A microscope's light path turns square corners in bored housings. At each corner a mirror must sit where two bores cross, and the open end of the bore must be shut.

Datum: the crossing point, z along the main bore, x toward the side bore. The main bore is 25 mm and ends in a flat face at z −23, with an M3 thread at y 18. In one housing that face is the floor of a round recess 46 across and 7 deep, which must take everything, screw head included. The mirror is glass, cut at 45°, 22.4 mm across and 3 thick. Its coated face must pass through the datum at 45° to both bores.

No load; no stray light. The mirror's direction is set once, at assembly. Four a station, 100 a year.

The holder is a plug with a flange. It is turned from 6061 bar, and only the slant needs the mill, on an angle plate.

The plug is 24.96 mm for the 25 mm bore: close enough to centre the mirror, free enough to turn a little, within the play of its screw's hole, while its direction is set. The slanted face lies 3 mm behind the crossing point, measured square to the slope, so that the 3 mm glass bonded on it brings its coating exactly there. The plug's long side runs on to z 7.5 and so backs the glass over its whole length.

The flange is 44 across and 4 thick. An M3 cap head adds 3 mm, which just fills the 7 mm recess, and 1 mm is left all round. One screw is enough, as it only stops the holder from turning and keeps it on its face. Black anodising keeps stray light down.

CAD program (FreeCAD, mm):

```python
"""Mirror holder. Closes the end of a bore; its screw sets the way in which the mirror looks."""

import FreeCAD as App
import Part
from FreeCAD import Vector

X = Vector(1, 0, 0)
Z = Vector(0, 0, 1)
SLIP = 0.02  # clearance of a close fit, taken off the shaft
CLEARANCE = {3: 3.4, 4: 4.5, 5: 5.5, 6: 6.6, 8: 9, 10: 11}
BEAM = 46
BEAM_BORE = 25
MIRROR_THICK = 3

MIRROR_SCREW_D = 3
MIRROR_SCREW_GRIP = 4  # from the face of the tapped piece back to the head's seat
MIRROR_SCREW_SPOT = Vector(0, 18, -BEAM / 2)

end, r = -BEAM / 2, (BEAM_BORE - 2 * SLIP) / 2
flange = Part.makeCylinder(BEAM / 2 - 1, MIRROR_SCREW_GRIP, Vector(0, 0, end - MIRROR_SCREW_GRIP))
plug = Part.makeCylinder(r, 7.5 - end, Vector(0, 0, end))
holder = flange.fuse(plug).removeSplitter()

# Everything in front of the back of the mirror
front = Part.makeBox(100, 100, 100, Vector(-50, -50, -MIRROR_THICK))
front.Placement = App.Placement(Vector(0, 0, 0), App.Rotation(Z, X + Z)) * front.Placement
holder = holder.cut(front)

# Clearance hole for the screw
seat = MIRROR_SCREW_SPOT - Z * MIRROR_SCREW_GRIP
hole = Part.makeCylinder(CLEARANCE[MIRROR_SCREW_D] / 2, MIRROR_SCREW_GRIP + 1, seat - Z * 0.5)
holder = holder.cut(hole)

result = holder
Part.show(result)
```
